- This piece holds two drive motors and the tail end of the output shaft in a robot's gearbox.
- Datum: floor level under the shaft; x sideways, z up.
- Output shaft at (0, 158.5), in a flanged ball bearing 28 mm outside and 8 mm wide with its flange, which takes up to 1.8 kN. The flange, 30.5 mm across and 2.25 mm thick, lies on the plate's gear side.
- Motors at x = ±37.5, z 158.5. Each has a 19.05 mm pilot, two 4.83 mm screws 25.4 mm above and below its axis, a mass of 1.3 kg and 2.4 N m at stall. Their pinions mesh with a gear on the shaft, with 0.2 mm of backlash.
- An opposite plate holds the shaft's other bearing. Two spacers with 10 mm spigots at (±66, 195) line the plates up; two plain ones at (±40, 100) take M6 screws.
- An M8 threaded sensor at (0, 129) reads the gear's teeth and needs its distance set.
- Indoors, dry, with shocks.
- Two a year.

Gear centres and bearing alignment decide this plate. With 0.2 mm of backlash and a press of only 0.01 mm on the bearing, laser-cut holes are too coarse for the seats. The outline and screw holes are cut by laser from 6 mm 6061-T6. The bearing seat, both motor seats and the two spigot holes are then bored in one holding, so their distances come from the machine and not from re-clamping.

The bearing seat is 27.99 mm, a light press. The motor seats are 19.08 mm, which lets a motor go in by hand and still fixes its centre. Seats and spigot holes have 0.4 mm lead-ins.

The plate is 156 x 117 mm. Between the bearing seat and each motor seat 14 mm of metal remains. The bearing's 1.8 kN, spread over 28 mm and the 5.75 mm of bearing inside the plate, is only 11 MPa.

The sensor's hole is tapped M8, so turning the sensor sets its gap.

The part in OpenSCAD (millimetres):

```openscad
// Motor plate, drawn flat: y here is the brief's z (height above the floor), and the thickness runs along z.

$fn = 96;
eps = 0.01;

M5_HOLE = 5.5;
M6_HOLE = 6.6;
LEAD_IN = 0.4;
SEAT_TIGHT = 0.01;
PLATE_T = 6;
HORN = [66, 195];
OUTPUT_Z = 158.5;
GEARBOX_SPACER = [40, 100];
REGISTER_D = 10;
MODULE = 1.25;
PINION_TEETH = 12;
GEAR_TEETH = 48;
SHIFT = 0.4;
MOTOR_X = MODULE * (PINION_TEETH + GEAR_TEETH) / 2;
TAIL_BEARING = [12, 28, 8, 30.5, 2.25];
TAIL_SEAT = TAIL_BEARING[1] - SEAT_TIGHT;
SENSOR_Z = OUTPUT_Z - MODULE * (GEAR_TEETH / 2 - SHIFT);
CIM_PILOT = 19.05;
CIM_SCREWS = 50.8;
CIM_SEAT = CIM_PILOT + 0.03;

// Children and their mirror images in x.
module both() {
    children();
    mirror([1, 0, 0]) children();
}

// A face through corners [x, y, radius] of the right half, completed by the left half.
module outline(corners) {
    hull()
        both()
            for (c = corners)
                translate([c[0] - c[2], c[1]]) circle(c[2]);
}

// Round hole through the plate.
module hole(spot, d) {
    translate([spot[0], spot[1], -eps])
        cylinder(d = d, h = PLATE_T + 2 * eps);
}

// Round seat through the plate, with both mouths chamfered.
module seat(spot, d) {
    r = d / 2;
    mouth = r + LEAD_IN + eps;
    translate(spot)
        rotate_extrude()
            polygon([
                [0, -eps], [mouth, -eps], [r, LEAD_IN],
                [r, PLATE_T - LEAD_IN], [mouth, PLATE_T + eps], [0, PLATE_T + eps]
            ]);
}

difference() {
    linear_extrude(PLATE_T)
        outline([
            [HORN[0] + 12, GEARBOX_SPACER[1] - 10 + 8, 8],
            [HORN[0] + 12, HORN[1], 12]
        ]);
    seat([0, OUTPUT_Z], TAIL_SEAT);
    both() {
        seat([MOTOR_X, OUTPUT_Z], CIM_SEAT);
        seat(HORN, REGISTER_D);
        for (k = [1, -1])
            hole([MOTOR_X, OUTPUT_Z + k * CIM_SCREWS / 2], M5_HOLE);
        hole(GEARBOX_SPACER, M6_HOLE);
    }
    hole([0, SENSOR_Z], 8);
}
```
